Upper housing of a motorised toy brick, 2 x 4 studs and two bricks (19.2 mm) high. Datum: centre of the brick's underside; y to the rear, z up.

- A separate base fills z = 0 to 2.8 mm. It is pressed on from below and must come off for repair, without loose fasteners. Its tongue, 11 mm wide, closes the front wall up to z = 9.0 and holds the lower half of the bearing sleeve. Its four catches, 2.6 mm wide, reach into the sides at y = ±8, z = 4.1 to 5.2.
- Gear motor on the line x = 0, z = 9.0. Can 12 mm across, with upright flats 10 mm apart, from y = -2.3 to 12.7. Reducer 12.2 mm across, to y = -11.7. Its 8.8 mm bearing sleeve runs on to the front at -15.9.
- Port board: 12.8 x 17.6 x 0.4 mm under the roof, with 1.6 mm holes at (±4.4, 6.5).
- Plugs of 5.08 x 2.5 mm enter at z = 16.5: seen from the front, left at y = 0, right at y = -6.4, and rear at x = 0.
- Frame pins: 4.8 mm studs enter a side at z = 9.0, y = ±8.
- Bricks on top: standard studs, 8 mm pitch. 50 N downward, possibly all on one pin.
- 40,000 a year.

The case must carry bricks above, hang from pins at its side and let in three plugs. I mould it in polycarbonate, which is tough at thin walls and clear, so that the wiring can be seen.

Walls are 1.2 mm and the roof 1.0 mm, which leaves height for board and plugs over the motor. 50 N on one pin bears on 4.8 x 1.2 mm of wall, 8.7 MPa. Each side has three 4.8 mm holes on the stud pitch and the rear has one, so the brick fits other builds too.

Four windows low in the sides receive the base's snap catches. Slides in the mould form these, the holes and the ports.

Inside, a 1.1 mm wall stands just ahead of the reducer and keeps it from coming forward when an axle is pulled out of its output. Two ribs guide the rear plug, and their ends hold the motor down. Two 1.4 mm pegs pass through the board and are staked hot to 2.6 mm heads. The program draws them staked; they are moulded straight, 2.1 mm long from the roof. The studs are bored 2.8 mm, so that they have no thick core.

CAD program (FreeCAD, mm):

```python
"""Motor case."""

import math
import FreeCAD as App
import Part
from FreeCAD import Vector

PITCH = 8
PLATE = 3.2
BRICK = 3 * PLATE
JOINT = 0.2  # between neighbouring bricks
SOCKET = 4.8  # room for a stud between walls, tubes and pins
GRIP = 0.02  # interference of studs and of the tips of cross axles, for a hand's force; brick moulds hold 0.01
STUD_D = SOCKET + GRIP
STUD_H = 1.7
CLEAR_STUD_BORE = 2.8
STUD_EDGE = 0.2
HOLE_Z = 5.8
WALL = 1.2
DRAFT = 0.6
SLOPE = math.tan(math.radians(DRAFT))
PLAY = 0.2  # between moulded pieces that pass each other
FLOAT = 0.1  # in seats and bearings
CASE_STUDS = (2, 4)
CASE_H = 2 * BRICK
CASE_ROOF = 1.0
BASE_H = 2.8
MOTOR_Z = PLATE + HOLE_Z
RIB = 1.1
SEAM_PLAY = 0.05
CATCH_YS = (-8, 8)
CATCH_W = 2.6
CATCH_Z = 4.1
CATCH_H = 1.1
TONGUE_W = 11
GUIDE_RIB_YS = (9, 12.5)  # beside the rear plug
CAN_D = 12
MOTOR_FACE_Y = -2.3
GEAR_WS = (1.2, 1.2, 2.4)  # face width of each stage of the reducer, from the motor on
STAGES = len(GEAR_WS)
CARRIER_T = 0.8
GEAR_FLOAT = 0.05
RING_FLOOR = 0.8
FLANGE_T = 0.9
BUSH_D = 8.8
BUSH_DISC = 0.9
PORT_BOARD_T = 0.4  # thin laminate, backed by the roof, so that its headers and their plugs clear the reducer
PEG_D = 1.4
PEG_PLACES = [(-4.4, 6.5), (4.4, 6.5)]
PEG_HEAD_D, PEG_HEAD_H = 2.6, 0.5  # staked hot
SIDE_PORT_YS = (0, -6.4)  # at -x and +x: staggered, so that each header has the brick's whole width
HEADER_PITCH = 2.54
ANGLED_H = HEADER_PITCH  # the bar is square, and the pins lie at half its height
PLUG_W = 2 * HEADER_PITCH
PLUG_T = 2.5
PORT_W, PORT_H = PLUG_W + PLAY, PLUG_T + PLAY


def span(studs):
    return studs * PITCH - JOINT


def row(count):
    """Centres of a row of studs."""
    return [(i - (count - 1) / 2) * PITCH for i in range(count)]


SIDES = (-1, 1)
CASE_W, CASE_L = (span(n) for n in CASE_STUDS)
GEAR_ZS = [RING_FLOOR + GEAR_FLOAT + sum(wide + CARRIER_T + 2 * GEAR_FLOAT for wide in GEAR_WS[:stage]) for stage in range(STAGES)]
CARRIER_ZS = [z + wide + GEAR_FLOAT for z, wide in zip(GEAR_ZS, GEAR_WS)]
FLANGE_Z = CARRIER_ZS[-1]
BUSH_Z = FLANGE_Z + FLANGE_T + FLOAT
RING_L = BUSH_Z + BUSH_DISC
THRUST_Y = MOTOR_FACE_Y - RING_L - RIB / 2 - SEAM_PLAY
PORT_BOARD_Z = CASE_H - CASE_ROOF - PORT_BOARD_T
PORT_Z = PORT_BOARD_Z - ANGLED_H / 2


def drafted_block(width, length, height, slope=SLOPE):
    """A block on the origin that narrows away from it, upwards or, with a negative height, downwards."""
    inset = abs(height) * slope
    x, y = width / 2, length / 2
    block = Part.makeWedge(-x, 0, -y, -y + inset, -x + inset, x, abs(height), y, y - inset, x - inset)
    block.rotate(Vector(0, 0, 0), Vector(1, 0, 0), 90 if height > 0 else -90)
    return block


def stud(bore=0):
    part = Part.makeCylinder(STUD_D / 2, STUD_H)
    part = part.makeFillet(STUD_EDGE, [e for e in part.Edges if e.CenterOfMass.z > STUD_H - 0.01])
    if bore:
        part = part.cut(Part.makeCylinder(bore / 2, STUD_H))
    return part


def case_room():
    room = drafted_block(CASE_W - 2 * WALL, CASE_L - 2 * WALL, CASE_H - CASE_ROOF - BASE_H)
    return room.translated(Vector(0, 0, BASE_H))


def case_body():
    return drafted_block(CASE_W, CASE_L, CASE_H - BASE_H).translated(Vector(0, 0, BASE_H))


def case_notch():
    """The opening in the front wall: the base's tongue below, the upper half of the gearbox cap's seat above."""
    front = -CASE_L / 2
    wider = (MOTOR_Z - BASE_H) * SLOPE
    points = [(-TONGUE_W / 2 - wider, BASE_H), (TONGUE_W / 2 + wider, BASE_H), (TONGUE_W / 2, MOTOR_Z), (-TONGUE_W / 2, MOTOR_Z)]
    outline = Part.makePolygon([Vector(x, front, z) for x, z in points + points[:1]])
    tongue = Part.Face(outline).extrude(Vector(0, 2 * WALL, 0))
    cap = Part.makeCylinder((BUSH_D + SEAM_PLAY) / 2, 2 * WALL, Vector(0, front, MOTOR_Z), Vector(0, 1, 0))
    return tongue.fuse(cap).removeSplitter()


def wall_openings(holes, port, catches):
    """Cutters for a wall that stands on the YZ plane."""
    cutters = [Part.makeCylinder(SOCKET / 2, 2 * WALL, Vector(-WALL, at, MOTOR_Z), Vector(1, 0, 0)) for at in holes]
    cutters.append(Part.makeBox(2 * WALL, PORT_W, PORT_H, Vector(-WALL, port - PORT_W / 2, PORT_Z - PORT_H / 2)))
    wide, high = CATCH_W + 2 * PLAY, CATCH_H + 2 * SEAM_PLAY
    for at in catches:
        cutters.append(Part.makeBox(2 * WALL, wide, high, Vector(-WALL, at - wide / 2, CATCH_Z - SEAM_PLAY)))
    return cutters


body, room, notch, boss = case_body(), case_room(), case_notch(), stud(CLEAR_STUD_BORE)
roof = CASE_H - CASE_ROOF
case = body.cut(room).cut(notch)

# wall in front of the reducer
thrust_wall = drafted_block(CASE_W - 2 * WALL, RIB, roof - MOTOR_Z, -SLOPE).translated(Vector(0, THRUST_Y, MOTOR_Z))
bearing = Part.makeCylinder((BUSH_D + FLOAT) / 2, 2 * RIB, Vector(0, THRUST_Y - RIB, MOTOR_Z), Vector(0, 1, 0))
additions = [thrust_wall.cut(bearing)]

# two ribs that guide the rear plug and hold the motor down
seat = Part.makeCylinder(CAN_D / 2, CASE_L, Vector(0, -CASE_L / 2, MOTOR_Z + SEAM_PLAY), Vector(0, 1, 0))
for side in SIDES:
    rib = drafted_block(RIB, GUIDE_RIB_YS[1] - GUIDE_RIB_YS[0], MOTOR_Z - roof)
    rib.translate(Vector(side * (PORT_W + RIB) / 2, sum(GUIDE_RIB_YS) / 2, roof))
    additions.append(rib.cut(seat))

# pegs for the port board
for x, y in PEG_PLACES:
    additions.append(Part.makeCylinder(PEG_D / 2, PORT_BOARD_T, Vector(x, y, PORT_BOARD_Z)))
    additions.append(Part.makeCylinder(PEG_HEAD_D / 2, PEG_HEAD_H, Vector(x, y, PORT_BOARD_Z - PEG_HEAD_H)))

additions += [boss.translated(Vector(x, y, CASE_H)) for x in row(CASE_STUDS[0]) for y in row(CASE_STUDS[1])]
case = case.fuse(additions).removeSplitter()

# stud holes and a lead port in both sides and the rear
walls = [(App.Placement(Vector(side * (CASE_W - WALL) / 2, 0, 0), App.Rotation()), row(CASE_STUDS[1] - 1), port, CATCH_YS) for side, port in zip(SIDES, SIDE_PORT_YS)]
rear = App.Placement(Vector(0, (CASE_L - WALL) / 2, 0), App.Rotation(Vector(0, 0, 1), 90))
for place, holes, port, catches in walls + [(rear, [0], 0, ())]:
    case = case.cut([cutter.transformed(place.toMatrix()) for cutter in wall_openings(holes, port, catches)])

result = case.removeSplitter()
Part.show(result)
```
